Four M6 screws in each machine clamp two belt idler blocks onto hollow steel rails, and each passes right through a rail 50 mm high with 2.5 mm walls. Tightened, a screw pulls with about 10 kN between the block's flat base on top, which has a slot 6.6 mm wide for it, and a nut, 10 mm across flats, underneath; the rail's thin walls would give way under that, and the clamp that holds the belt's tension would go slack. For 200 machines a year, 800 pieces are needed to carry this force through the rail.

The force needs a straight path from block to nut, so a short tube goes round each screw. It is S235, 12 mm outside with a 2.5 mm wall, sawn to 50 mm and welded into holes drilled through both walls of the rail.

At that length its ends are flush with the rail, and once the weld beads round them are ground flush too, the block and the nut bear on the tube itself. Its section is π/4 x (12² - 7²) = 75 mm², so 10 kN gives 134 MPa, against a yield of 235. At the block's slot only about half of the tube's end is covered, so there the rail's top wall, welded to the tube, has to share the load.

The 7 mm bore leaves the M6 screw 0.5 mm all round, enough for holes that move a little in welding. The 12 mm outside is wider than the nut, so the nut sits wholly on steel.

A saw cut and tumbling finish the piece.

CAD program (OpenSCAD, mm):

```openscad
// Rail tube sleeve.

$fn = 96;

TUBE = 50;
TUBE_WALL = 2.5;
RAIL_SLEEVE = 12;
eps = 0.01;

difference() {
    cylinder(d = RAIL_SLEEVE, h = TUBE);
    translate([0, 0, -eps])
        cylinder(d = RAIL_SLEEVE - 2 * TUBE_WALL, h = TUBE + 2 * eps);
}
```
